Housing of a small single-acting air cylinder, 20,000 a year. Datum: front face and bore axis; depths in mm run rearward.

- Front cover: 8.01 shank to 3.8 deep, 9.0 flange from 1.7 to 2.3. A 0.6 thick ring, 9.7 free, locks it.
- Return spring, 7.4 at its largest, from 3.8 to 15. Its room must breathe.
- Cushion: 9.9 across, from 8 to 10, with a 10.4 × 1 bead at 8. Blows of 365 N.
- Piston: 10 bore, lip resting at 17.8, hard guide ring from 18.5 to 20.
- Rear plug: 10.46, from 23 to 25.4, O-ring 10.9 across, then circlip DIN 472 11 × 1.
- M5 fitting on top, 4 of thread, feeding air behind the lip at 8 bar.
- Two M3 socket screws from the front, 14 apart, 7 below the axis. Base 10.5 below the axis.
- Two slide-in switches: slots 3.8 wide, 3.1 mouth.

Room: 24 × 25 × 30.

The switch slots run straight through, so the outline is a 6063-T6 extrusion, 21 × 22 mm, sawn to 27 mm, machined and anodised. At 20,000 a year the die replaces the slot milling.

The bore steps from 8 to 10 mm at 8 mm depth. That solid shoulder takes the 365 N. The front mouth is only 9.3 mm, so the piston enters from the rear, where the seat widens to 10.5 and then 11 mm. A 30° slope between these two squeezes the O-ring in.

The wall over the bore is 6.5 mm and the M5 thread is tapped 5.7 mm deep. A blind hole has no room, so the 4.2 mm core runs into the bore, from 18.9 mm depth. A flute 0.2 mm deep starts at about 18.55, behind the lip, and keeps the guide off the hole's edge.

A 1.2 mm vent at 6 mm opens the spring's room. The slots lean out 20°, and their round floors stay 1.3 mm from the circlip's groove.

The part in OpenSCAD (millimetres):

```openscad
// Body. Front face at z = 0, the land toward +y.

$fn = 96;
eps = 0.01;

BORE = 10;
WIDTH = 21;
HEIGHT = 22;
LENGTH = 27;
AXIS_HEIGHT = 10.5;
LAND_TOP = HEIGHT - AXIS_HEIGHT;
CROWN_R = 20.5;  // the arc over lips and land; its top is cut flat
CROWN_TOP = 11.9;
CORNER_R = 0.3;
LIP_R = 0.2;
STEP_R = 0.15;
SLOT_X = 5.7;  // C-slots for slide-in cylinder switches
SLOT_Y = 6.8;
SLOT_LEAN = 20;
SLOT_D = 3.8;
SLOT_MOUTH = 3.1;
OUTER_STEP = [0.9, 1];  // where each wall begins and ends its step to the mouth
INNER_STEP = [0.8, 1.1];
MOUNT_PITCH = 14;
MOUNT_DROP = 7;
MOUNT_D = 3.4;
MOUNT_HEAD_D = 5.8;
MOUNT_HEAD_DEPTH = 3.4;
PORT_D = 5;
PORT_PITCH = 0.8;
PORT_AT = 21;
PORT_THREAD = 4.5;  // full thread
PORT_TAPPED = PORT_THREAD + 1.5 * PORT_PITCH;  // with the tap's lead
PORT_CORE = PORT_D - PORT_PITCH;  // it runs on into the bore
VENT_D = 1.2;
VENT_AT = 6;
CHANNEL_D = 8;  // a round-ended flute under the port keeps seal and guide off its edge
CHANNEL_DEPTH = 0.2;
CHANNEL_AT = 19.8;
MOUTH_D = 9.3;
MOUTH_BREAK = 0.1;
SNAP_AT = 1;
SNAP_GROOVE_D = 9.6;
SNAP_GROOVE_W = 0.7;
PILOT_D = 8;  // H7 seat of the front cover, and behind it the spring's room
BORE_AT = 8;  // the H8 bore begins at this shoulder, which takes the thrust and the blow of the out-stroke
BEAD_GROOVE_D = 10.5;  // the bore's run-out, which holds the front cushion
BEAD_GROOVE_W = 1.1;
REAR_SEAT_D = 10.5;  // H8 seat of the rear cover, wider than the piston's lip
REAR_SEAT_AT = 23;
LEAD_IN = 0.2;  // where the lip enters the bore; the O-ring has the same slope from the circlip's bore to its seat
LEAD_ANGLE = 30;
BREAK = 0.15;  // broken edges
FLANGE_AT = SNAP_AT + SNAP_GROOVE_W;
FLANGE_T = 0.6;
MOUTH_DEPTH = FLANGE_AT + FLANGE_T;
CLIP_BORE = 11;
CLIP_GROOVE_D = 11.4;
CLIP_GROOVE_W = 1.1;
CLIP_EDGE = 0.6;
CLIP_GROOVE_AT = LENGTH - CLIP_EDGE - CLIP_GROOVE_W;
CHANNEL_UP = (BORE - CHANNEL_D) / 2 + CHANNEL_DEPTH;
LEAD_L = LEAD_IN / tan(LEAD_ANGLE);
SEAT_LEAD_L = (CLIP_BORE - REAR_SEAT_D) / 2 / tan(LEAD_ANGLE);

module at_slots() {
    for (side = [0, 1])
        mirror([side, 0])
            translate([SLOT_X, SLOT_Y])
                rotate(-SLOT_LEAN)
                    children();
}

module slot() {
    offset(r = STEP_R) offset(delta = -STEP_R)
        offset(r = -STEP_R) offset(delta = STEP_R)
            polygon(concat(
                [
                    [SLOT_D / 2, OUTER_STEP[0]],
                    [SLOT_MOUTH / 2, OUTER_STEP[1]],
                    [SLOT_MOUTH / 2, SLOT_Y],
                    [-SLOT_MOUTH / 2, SLOT_Y],
                    [-SLOT_MOUTH / 2, INNER_STEP[1]],
                    [-SLOT_D / 2, INNER_STEP[0]]
                ],
                [for (a = [180 : 3.75 : 360]) SLOT_D / 2 * [cos(a), sin(a)]]
            ));
}

module outline() {
    offset(r = CORNER_R) offset(delta = -CORNER_R)
        intersection() {
            translate([-WIDTH / 2, -AXIS_HEIGHT])
                square([WIDTH, HEIGHT]);
            translate([0, CROWN_TOP - CROWN_R])
                circle(CROWN_R, $fn = 360);
        }
}

// The extruded outline, about the bore's axis.
module body_section() {
    difference() {
        // lips rounded where the slot mouths break through the crown
        offset(r = LIP_R) offset(delta = -LIP_R)
            difference() {
                outline();
                at_slots()
                    translate([-SLOT_MOUTH / 2, SLOT_D / 2])
                        square([SLOT_MOUTH, SLOT_Y - SLOT_D / 2]);
            }
        at_slots() slot();
    }
}

module groove(d, width, at) {
    translate([0, -at - width])
        square([d / 2, width]);
}

module bore() {
    rotate_extrude() {
        polygon([
            [0, eps],
            [MOUTH_D / 2 + MOUTH_BREAK, eps],
            [MOUTH_D / 2 + MOUTH_BREAK, 0],
            [MOUTH_D / 2, -MOUTH_BREAK],
            [MOUTH_D / 2, -MOUTH_DEPTH],
            [PILOT_D / 2 + BREAK, -MOUTH_DEPTH],
            [PILOT_D / 2, -MOUTH_DEPTH - BREAK],
            [PILOT_D / 2, -BORE_AT],
            [BORE / 2, -BORE_AT],
            [BORE / 2, LEAD_L - REAR_SEAT_AT],
            [BORE / 2 + LEAD_IN, -REAR_SEAT_AT],
            [REAR_SEAT_D / 2, -REAR_SEAT_AT],
            [REAR_SEAT_D / 2, SEAT_LEAD_L - CLIP_GROOVE_AT],
            [CLIP_BORE / 2, -CLIP_GROOVE_AT],
            [CLIP_BORE / 2, BREAK - LENGTH],
            [CLIP_BORE / 2 + BREAK, -LENGTH],
            [CLIP_BORE / 2 + BREAK, -LENGTH - eps],
            [0, -LENGTH - eps]
        ]);
        groove(SNAP_GROOVE_D, SNAP_GROOVE_W, SNAP_AT);
        groove(BEAD_GROOVE_D, BEAD_GROOVE_W, BORE_AT);
        groove(CLIP_GROOVE_D, CLIP_GROOVE_W, CLIP_GROOVE_AT);
    }
}

module channel() {
    translate([0, CHANNEL_UP, -CHANNEL_AT])
        rotate_extrude() {
            intersection() {
                circle(d = CHANNEL_D);
                square(CHANNEL_D / 2);
            }
            translate([0, CHANNEL_AT - LENGTH])
                square([CHANNEL_D / 2, LENGTH - CHANNEL_AT]);
        }
}

module mount_hole() {
    translate([0, 0, -LENGTH - eps])
        cylinder(d = MOUNT_D, h = LENGTH + 2 * eps);
    translate([0, 0, -MOUNT_HEAD_DEPTH])
        cylinder(d = MOUNT_HEAD_D, h = MOUNT_HEAD_DEPTH + eps);
}

// A hole from the land toward the bore's axis.
module land_hole(d, depth, at) {
    translate([0, LAND_TOP + eps, -at])
        rotate([90, 0, 0])
            cylinder(d = d, h = depth + eps);
}

difference() {
    translate([0, 0, -LENGTH])
        linear_extrude(height = LENGTH)
            body_section();
    bore();
    channel();
    for (x = [-MOUNT_PITCH / 2, MOUNT_PITCH / 2])
        translate([x, -MOUNT_DROP, 0])
            mount_hole();
    land_hole(PORT_D, PORT_TAPPED, PORT_AT);
    land_hole(PORT_CORE, LAND_TOP, PORT_AT);
    land_hole(VENT_D, LAND_TOP, VENT_AT);
}
```
